Flakes and flour from a hand mill drop into a tray that the user takes out at the front. Please design it; 20,000 a year, washable, and the contents should be visible.

The datum is the top of the bridge that it stands on, a flat 49 mm from front to back between two side plates 92 mm apart. Below the bridge lies the mill's base: its top is 7 mm down, and it runs 55 mm to the front and 55 mm to the rear of centre. The table is 18 mm down. Above, the roller guards end 57.3 mm up, with an opening of 66 mm from front to back.

It must hold at least 0.3 litre. Cranking shakes the mill, and the tray must not walk out by itself. The whole mill may be at most 150 mm deep.

The bridge is narrow and the mill shakes, so the tray needs something to hold it. I let it straddle the base: a leg at front and rear hangs 15.5 mm down, with the legs 112 mm apart at the top over the 110 mm base. It can't slide out until it is lifted.

That lift limits the height. The legs clear the bridge after 16 mm, and a tray 38.5 mm high then reaches 54.5 mm, still 2.8 mm below the guards.

At the rim it is 87 x 132 mm, which leaves 2.5 mm to each side plate and stays within the 150 mm. The walls slope in to a floor of 78 x 121 mm, so it releases from the mould. With 2 mm walls it holds 0.35 litre. The floor's inner edge is rounded by 1 mm, so flour wipes out.

It is one moulding in clear SAN, parted at the rim. The legs are open shells with walls of at most 1.8 mm, because solid ones would sink.

The part in CadQuery (millimetres):

```python
"""Tray."""

import cadquery as cq

WALL = 2
TRAY_TOP, TRAY_FLOOR, TRAY_H, TRAY_CORNER = (87, 132), (78, 121), 38.5, 3.5
TRAY_LEG, TRAY_LEG_T, TRAY_STRADDLE = 15.5, 1.8, 112


def rounded(length, width, r):
    return cq.Sketch().rect(length, width).vertices().fillet(r)


def stack(levels, r):
    """A flat-faced solid through rectangles from the top down, each given as (z, length, width), with corners of radius r."""
    sections = [rounded(length, width, r).moved(cq.Location((0, 0, z))) for z, length, width in levels]
    return cq.Workplane("XY").placeSketch(*sections).loft(ruled=True)


def tray_form(inset=0):
    floor = [a + (b - a) * inset / TRAY_H for a, b in zip(TRAY_FLOOR, TRAY_TOP)]
    form = stack(
        [(z, a - 2 * inset, b - 2 * inset) for z, (a, b) in ((TRAY_H, TRAY_TOP), (inset, floor))],
        r=TRAY_CORNER - inset,
    )
    if inset:
        form = form.faces("<Z").edges().fillet(WALL / 2)
    return form


# a leg at each end hangs over the base
legs = (
    cq.Workplane("XY")
    .placeSketch(rounded(*TRAY_FLOOR, TRAY_CORNER))
    .extrude(-TRAY_LEG, taper=1)
)
leg_inside = (
    cq.Workplane("XY")
    .placeSketch(
        rounded(TRAY_FLOOR[0] - 2 * TRAY_LEG_T, TRAY_FLOOR[1] - 2 * TRAY_LEG_T, TRAY_CORNER - TRAY_LEG_T)
    )
    .extrude(-TRAY_LEG, taper=-1)
)
straddle = (
    cq.Workplane("YZ")
    .polyline([
        (-TRAY_STRADDLE / 2, 0),
        (TRAY_STRADDLE / 2, 0),
        (TRAY_STRADDLE / 2 + 1, -TRAY_LEG),
        (-TRAY_STRADDLE / 2 - 1, -TRAY_LEG),
    ])
    .close()
    .extrude(TRAY_TOP[0] / 2, both=True)
)

tray = legs.cut(leg_inside).cut(straddle).union(tray_form()).cut(tray_form(WALL))

result = tray
```
